Two of the four rotors of a 1 kg drone turn clockwise, seen from above, and need this propeller, 40,000 a year. From the hub's underside, which rests on an 11 mm boss, the motor offers a seat 7.8 mm in diameter and 2.7 mm high with flats 6.4 mm apart, then a 4.00 mm shaft threaded M4 from 6.5 to 14.5 mm, on which a washer and nut take 6.8 mm. It must lift about 6 N with 0.12 N·m at about 8,000 rpm; the next rotor's axis is 318 mm away, the arm lies 28 mm below, and the craft flies outdoors off grass.

A wide disc lifts with the least power. At 254 mm the ideal power for 6 N is 42 W, against 0.12 × 838 = 100 W from the motor, which leaves room for blade drag; neighbouring discs stay 64 mm apart. Glass-filled nylon is moulded in one shot, stiff enough for thin blades and cheap to replace after a crash.

The blades twist from 28 degrees at 20 mm radius to 7 at the tip, a pitch of about 174 mm at three quarters of the radius. Chord falls from 18 to 9.7 mm and thickness from 2.6 to 1.3 mm, as bending fades toward the tip. The trailing edge is 0.8 mm, so that the mould fills.

The hub is 13 mm across and 7 mm high, which covers the start of the thread. Its 4.02 mm bore centres it on the shaft, and as moulding alone can't hold 0.02 mm of play, it is cored smaller and then reamed; the 8 mm pocket, with flats 6.6 mm apart, only drives.

The part in build123d (millimetres):

```python
"""Propeller CW."""

import math
from build123d import *

PROP_SEAT_D, PROP_SEAT_FLATS, PROP_SEAT_H = 8, 6.6, 3  # the usual 8 mm seat with flats
HUB_D, HUB_H = 13, 7
HUB_BORE = 4.02
BLADE = [(4, -4.3, 5.2, 9.6, 22, 3.2), (20, -5, 7.3, 18, 28, 2.6), (127, -4.8, 8, 9.7, 7, 1.3)]  # radius, nose x and z, chord, angle, thickness
FOIL_TOP = [(0.7, 0.5), (0.35, 0.7), (0.1, 0.5)]  # shares of chord and thickness
FOIL_UNDER = [(0.1, -0.3), (0.35, -0.3), (0.7, -0.24)]
TRAILING_EDGE = 0.8  # thick enough to fill


def polar(r, angle):
    return r * math.cos(math.radians(angle)), r * math.sin(math.radians(angle))


def section(points):
    """A turned piece's half section from (diameter, height) corners."""
    with BuildSketch(Plane.XZ) as half:
        Polygon(*[(d / 2, z) for d, z in points], align=None)
    return half.sketch


def blade_plane(row, hand):
    """The plane of one section of the blade on -y: x from the nose along the chord, y toward the suction side."""
    radius, x, z, _, angle, _ = row
    along, drop = polar(1, angle)
    return Plane((hand * x, -radius, z), x_dir=(hand * along, 0, -drop), z_dir=(0, -hand, 0))


hand = 1

with BuildPart() as blade:
    for row in BLADE:
        chord, thick = row[3], row[5]
        with BuildSketch(blade_plane(row, hand)):
            with BuildLine():
                foil = Spline((chord, TRAILING_EDGE / 2), *[(u * chord, v * thick) for u, v in FOIL_TOP + [(0, 0)] + FOIL_UNDER], (chord, -TRAILING_EDGE / 2))
                Line(foil @ 1, foil @ 0)
            make_face()
    loft(ruled=True)
with BuildPart() as prop:
    revolve(section([(0, 0), (HUB_D - 0.15, 0), (HUB_D, HUB_H / 2), (HUB_D - 0.15, HUB_H), (0, HUB_H)]), Axis.Z)
    with PolarLocations(0, 2):
        add(blade.part)
    Hole(HUB_BORE / 2)
    with BuildSketch():
        Circle(PROP_SEAT_D / 2)
        Rectangle(PROP_SEAT_D, PROP_SEAT_FLATS, mode=Mode.INTERSECT)
    extrude(amount=PROP_SEAT_H, mode=Mode.SUBTRACT)
    chamfer(prop.faces().filter_by(Plane.XY).sort_by(Axis.Z)[0].inner_wires()[0].edges(), 0.4)

result = prop.part
```
